Please design the guide that the scissor stack's sliding feet run in. There are four on the chassis and four upside down under the deck: 3,200 a year, ideally one part.

Each foot is 170 mm long, 118 wide and 35 high, including a plastic sole 101.6 wide. A neck 45 wide rises from its middle. The foot travels 875 mm and must not lift out. Above the neck, the arm's end passes 50 mm from the surface that the guide is fixed to, so stay below that.

On the chassis the guide lies on flat steel along its whole length, and a foot presses with up to 25 kN. Under the deck it hangs from three cross-beams 396 mm apart, with up to 8 kN a foot. Expect grit and rain.

A channel with its lips turned in does both jobs: the web carries the sole, and the lips hold the foot down. It is 130 mm wide and 47 high in 4.76 mm sheet, which leaves 2.5 mm of play round the foot in both directions and 3 mm under the passing arm. The 70 mm slot between the lips clears the 45 mm neck. Between the bends the web is flat for about 109 mm, so the 101.6 mm sole never rides on a radius.

The foot's length plus its travel is 1,045 mm, and the track is 1,120.

Under the deck it works as a beam: 8,000 × 396 / 4 = 0.79 kNm on about 12,600 mm³ gives 63 MPa, so mild steel S235 is enough. It is laser-cut and bent, lips first, then welded in place and painted. The open ends let the foot slide in.

The model, in CadQuery:

```python
"""Track."""

import cadquery as cq

T5 = 4.76
BEND = 1.25  # inside radius, in thicknesses
TRACK_W = 130
TRACK_H = 47
TRACK_LIP = 30
TRACK = 1120

outside = (
    cq.Workplane("XY")
    .box(TRACK_W, TRACK, TRACK_H, centered=(True, True, False))
    .edges("|Y")
    .fillet((BEND + 1) * T5)
)

inside = (
    cq.Workplane("XY", origin=(0, 0, T5))
    .box(TRACK_W - 2 * T5, TRACK, TRACK_H - 2 * T5, centered=(True, True, False))
    .edges("|Y")
    .fillet(BEND * T5)
)

# opening between the lips
slot = cq.Workplane("XY", origin=(0, 0, TRACK_H / 2)).box(
    TRACK_W - 2 * TRACK_LIP, TRACK, TRACK_H, centered=(True, True, False)
)

result = outside.cut(inside).cut(slot)
```
